When a cargo drone lands hard, its splayed front legs try to spread. A straight tie between them, 350 mm above the ground, has to stop that with up to 1.8 kN of pull. The leg axes are 449 mm apart there. Each leg has a welded plate, 5 mm thick, that points at the other leg: it is 22 mm high from 49 mm to its tip at 94 mm from the leg's axis, curves down to 26 mm high at 34 mm, and has 7.3 mm holes at 46 and 80 mm. The tie must come off with hand tools when a skid is changed. It gets wet and muddy. The yearly number is 200.

A tube slotted at both ends slides over the plates and holds each from two sides, so the screws work in double shear and the pull stays on the tube's axis. A tube of 22 mm matches the plates' height.

It is 6061 with a 2 mm wall, sawn to 385 mm. The slots are 5.2 mm wide, 0.2 mm more than the plates, and end just past their tips. Slot and screw holes leave about 75 mm² at the weakest place, so 1.8 kN give only 24 MPa. The tube's size comes from the plates, not from the pull.

A plain screw would squeeze the slotted end together. The holes are therefore 7.3 mm, for sleeves as long as the tube is thick, which take the clamping force of M5 screws and lock nuts. With those four screws and their sleeves out, the tie comes away.

CAD program (OpenSCAD, mm):

```openscad
// Front brace: x runs along the tube from its middle, y up the plane of the two legs, z along the screws.

$fn = 96;

LEG_X = 201;
KNEE_Z = 420;
SPLAY = 17;
RAKE = -24;      // front
BRACE_Z = 350;   // front
BRACE_HOLE = 7.3;
BRACE_D = 22;
BRACE_WALL = 2;
BRACE_END = 32;
BRACE_SCREWS = [46, 80];
LUG_T = 5;
LUG_TIP = 94;
BOTH = [-1, 1];
eps = 0.01;

run = (KNEE_Z - BRACE_Z) / cos(RAKE);
half = LEG_X + run * tan(SPLAY) - BRACE_END;


module tube(d, wall, start, end) {
    translate([start, 0, 0])
        rotate([90, 0, 90])
            linear_extrude(end - start)
                difference() {
                    circle(d = d);
                    circle(d = d - 2 * wall);
                }
}


module slot(separation, height) {
    hull()
        for (way = BOTH)
            translate([way * separation / 2, 0])
                circle(d = height);
}


difference() {
    tube(BRACE_D, BRACE_WALL, -half, half);

    // slots
    rotate([90, 0, 0])
        linear_extrude(2 * BRACE_D, center = true)
            for (way = BOTH)
                translate([way * half, 0])
                    slot(2 * (LUG_TIP - BRACE_END + 1), LUG_T + 0.2);

    // holes
    for (way = BOTH, x = BRACE_SCREWS)
        translate([way * (half + BRACE_END - x), 0, 0])
            cylinder(d = BRACE_HOLE, h = BRACE_D + 2 * eps, center = true);
}
```
